- Intermediate shaft of a small greased gear train in a powered leg brace. It takes torque from one wheel and passes it to the next.
- Datum: inner face of the lower bearing, z = 0, upward along the shaft.
- Bearings: 3 x 8 x 3 at z = -3 to 0, and the same at z = 10.8 to 13.8. Both inner rings are pressed on.
- Driving wheel: bore 3.5 H5, at z = 8.4 to 10.4, put on from above.
- Driven wheel: 53 teeth of module 0.4, profile shift -0.4, at z = 5.2 to 8.0, centre distance 13.2.
- Ratio to the driven wheel: just over 4.
- Torque: 0.27 N m, when a clutch further on slips.
- 200 a year.

A centre distance of 13.2 at module 0.4 leaves 66 - 53 = 13 teeth for the pinion. So small a pinion has no room for a bore and key, and it is cut on the shaft. A shift of +0.4 strengthens its teeth and balances the wheel's -0.4.

The shaft is turned, hobbed, case-hardened and ground. The pinion is 3.3 mm wide, a little more than its wheel, so small axial errors cost no contact. The 3.4 mm collar below it and the wheel's seat above it are thinner than the tooth root of 4.5, so the hob runs out freely.

The wheel's seat is 3.516 js5, which gives 0.0085 to 0.0185 mm of interference. I estimate that it holds at least 0.42 N m. The upper collar is thinner than the wheel's bore, so the wheel passes it. At the seat 0.27 N m twists the steel with 32 MPa. The journals are 3.005 mm for a light press in the bearings.

The part in CadQuery (millimetres):

```python
"""Fast shaft. The lower bearing's inner face, the brief's datum, lies at z = 4.8 here; up is the same."""

import math
import cadquery as cq

STAGE_2 = (0.4, 13, 53, 0.4)
BACKLASH = 0.03
WHEEL_1_Z = (13.2, 15.2)
WHEEL_2_Z = (10, 12.8)
COLLAR_D = 4
FAST_SEAT_D = 3.5
FAST_PRESS = 0.016
SMALL_BEARING = (3, 8, 3)
K5 = 0.005                                  # interference of a bearing on its shaft
CASE_FLOOR = 4.8
CASE_H = 15.6


def polar(radius, angle):
    return radius * math.cos(math.radians(angle)), radius * math.sin(math.radians(angle))


def tip_d(module, teeth, shift):
    return module * (teeth + 2 + 2 * shift)


def pinion_d(stage):
    return tip_d(stage[0], stage[1], stage[3])


def gear(module, teeth, shift, z):
    """The outline of an involute spur gear of 20 degrees at height z, with a tooth on the x axis."""
    pressure, pitch = math.radians(20), module * teeth / 2
    base, tip, root = pitch * math.cos(pressure), tip_d(module, teeth, shift) / 2, pitch - module * (1.25 - shift)
    involute = lambda a: math.tan(a) - a
    thick = module * (math.pi / 2 + 2 * shift * math.tan(pressure)) - BACKLASH
    half = lambda r: math.degrees(thick / (2 * pitch) + involute(pressure) - involute(math.acos(min(base / r, 1))) + (0.1 * module / r if r == root else 0))
    middle_r, step = pitch + shift * module, 360 / teeth
    outline = cq.Workplane("XY", origin=(0, 0, z)).moveTo(*polar(root, -half(root)))
    for k in range(teeth):
        middle = k * step
        if k > 0:
            outline = outline.lineTo(*polar(root, middle - half(root)))
        outline = (
            outline
            .threePointArc(polar(middle_r, middle - half(middle_r)), polar(tip, middle - half(tip)))
            .lineTo(*polar(tip, middle + half(tip)))
            .threePointArc(polar(middle_r, middle + half(middle_r)), polar(root, middle + half(root)))
        )
    return outline.close()


def layshaft_steps(stage, teeth_z, seat_d, press, seat_top, lower, lower_collar):
    """(diameter, from z, to z) of a layshaft: journal in the lower bearing, collar, pinion, the wheel's seat, collar, journal."""
    return [(lower[0] + K5, CASE_FLOOR - lower[2], CASE_FLOOR), (lower_collar, CASE_FLOOR, teeth_z[0]), (pinion_d(stage), *teeth_z),
            (seat_d + press, teeth_z[1], seat_top), (min(COLLAR_D, seat_d - 0.1), seat_top, CASE_H), (SMALL_BEARING[0] + K5, CASE_H, CASE_H + SMALL_BEARING[2])]


FAST_STEPS = layshaft_steps(STAGE_2, (WHEEL_2_Z[0] - 0.1, WHEEL_1_Z[0]), FAST_SEAT_D, FAST_PRESS, WHEEL_1_Z[1], SMALL_BEARING, FAST_SEAT_D - 0.1)
stage = STAGE_2
steps = FAST_STEPS

part = gear(stage[0], stage[1], stage[3], steps[2][1]).extrude(steps[2][2] - steps[2][1])
for d, low, high in steps[:2] + steps[3:]:
    part = part.union(cq.Workplane("XY", origin=(0, 0, low)).circle(d / 2).extrude(high - low))

result = part.faces("<Z or >Z").edges().chamfer(0.3)
```
